A hose to a robot's gripper has to be held clear of the wrist as the hand swings. This part stands between a pad on the hand and a bought hose clamp.

- Pad: flat, 30 x 68, with two M6 threads 44 apart along its length, 14 deep.
- Clamp: foot 30 x 60, two M6 screws 44 apart that reach 13 mm in, hose axis 22 above its foot.
- The hose must run square to the pad's short side, its axis 35 to 40 mm forward of the pad's middle (across its length) and 25 to 35 above the pad.
- Pull from the hose: 100 N, any direction.
- It rides at the end of the arm, so keep it under 0.4 kg.
- 40 a year.

The clamp has to face forward while the screws go down into the pad, so the part is a block with two pairs of holes at right angles. A bent bracket would be lighter, but it would spring under a hose that tugs at every move.

It is 30 x 60 flat bar in 6061, sawn to 60 mm, and weighs about 0.28 kg. In steel it would be 0.8. The 30 mm side puts the clamp's foot 15 mm forward of the middle, so the hose axis lies at 15 + 22 = 37 mm, and 30 mm above the pad.

Two 6.6 mm holes, 44 apart, run down through it, counterbored 12 mm deep. A stock M6 x 60 then reaches 12 mm into the pad's thread. The clamp's two M6 threads lie in the plane between those holes, at 8 and 52 mm height, 14 mm long, so the pairs miss each other.

CAD program (build123d, mm):

```python
"""Hose post."""

from typing import NamedTuple
from build123d import *

PITCH = {3: 0.5, 4: 0.7, 5: 0.8, 6: 1, 8: 1.25, 10: 1.5, 12: 1.75, 16: 2, 20: 2.5, 24: 3}
CLEAR = {3: 3.4, 4: 4.5, 5: 5.5, 6: 6.6, 8: 9, 10: 11, 12: 13.5, 16: 17.5, 20: 22, 24: 25}
UP = (Align.CENTER, Align.CENTER, Align.MIN)
X, Y, Z = Vector(1, 0, 0), Vector(0, 1, 0), Vector(0, 0, 1)


class Holes(NamedTuple):
    """Like holes in the face `on`, whose normal points out of the work."""
    on: Plane
    spots: list
    d: float
    depth: float
    thread: float = 0  # length of thread; 0 for a plain hole
    through: bool = False
    sink: tuple = ()  # counterbore: diameter, depth, height cleared above the face
    reamed: bool = False
    fine: float = 0  # pitch of a fine thread
    lead_in: float = 0

    @property
    def pitch(self):
        return self.fine or PITCH[self.d]

    @property
    def core(self):
        return self.d - self.pitch if self.thread else self.d


def face(origin, out, across=None):
    return Plane(origin, x_dir=across or (Y if abs(out.X) > 0.99 else X), z_dir=out)


def level(z, out=Z):
    return face((0, 0, z), out)


def grid(xs, ys):
    return [(x, y) for x in xs for y in ys]


def both(v):
    return -v, v


def tapped(on, spots, d, length, fine=0):
    return Holes(on, spots, d, length + 2.5 * (fine or PITCH[d]), length, fine=fine)


def passing(on, spots, screw, wall, sink=()):
    return Holes(on, spots, CLEAR[screw], wall, through=True, sink=sink)


def spun(points, at=Plane.XY):
    """A solid of revolution about the normal of `at`, from (radius, height) corners."""
    with BuildPart() as part:
        with BuildSketch(Plane(at.origin, x_dir=at.x_dir, z_dir=-at.y_dir)):
            Polygon(*points, align=None)
        revolve(axis=Axis(at.origin, at.z_dir))
    return part.part.solid()


def drill(*tables):
    """Cuts the holes into the part that is being built."""
    for h in tables:
        top = h.sink[2] if h.sink else 0.5
        wall = [(h.sink[0] / 2, top), (h.sink[0] / 2, -h.sink[1]), (h.d / 2, -h.sink[1])] if h.sink else [(h.d / 2, top)]
        if h.lead_in:
            wall = [(h.d / 2 + h.lead_in + top, top), (h.d / 2, -h.lead_in)]
        if h.through:
            wall += [(h.d / 2, -h.depth - 0.5), (0, -h.depth - 0.5)]
        else:
            wall += [(h.d / 2, -h.thread), (h.core / 2, -h.thread)] * bool(h.thread) + [(h.core / 2, -h.depth), (0, -h.depth - 0.3 * h.core)]
        bit = spun([(0, top), *wall])
        add([bit.moved(h.on.location * Pos(*spot)) for spot in h.spots], mode=Mode.SUBTRACT, clean=False)


class Clamp(NamedTuple):
    """A split polyamide conduit clamp on z = 0; the conduit runs along x."""
    bore: float
    axis: float
    screws: float
    screw: int

    @property
    def high(self):
        return self.axis + self.bore / 2 + 6

    @property
    def holes(self):
        return passing(level(self.high), grid([0], both(self.screws)), self.screw, self.high, (self.screw + 6, self.screw + 4, 0.5))


HOSE_CLAMP = Clamp(28, 22, 22, 6)
HOSE_POST = (30, 60, 60)
HOSE_POST_HOLES = [passing(level(HOSE_POST[2]), HOSE_CLAMP.holes.spots, 6, HOSE_POST[2], (11, 12, 0.5)),
                   tapped(face((HOSE_POST[0] / 2, 0, HOSE_POST[2] / 2), X), HOSE_CLAMP.holes.spots, 6, 14)]

with BuildPart() as post:
    Box(*HOSE_POST, align=UP)
    drill(*HOSE_POST_HOLES)

result = post.part
```
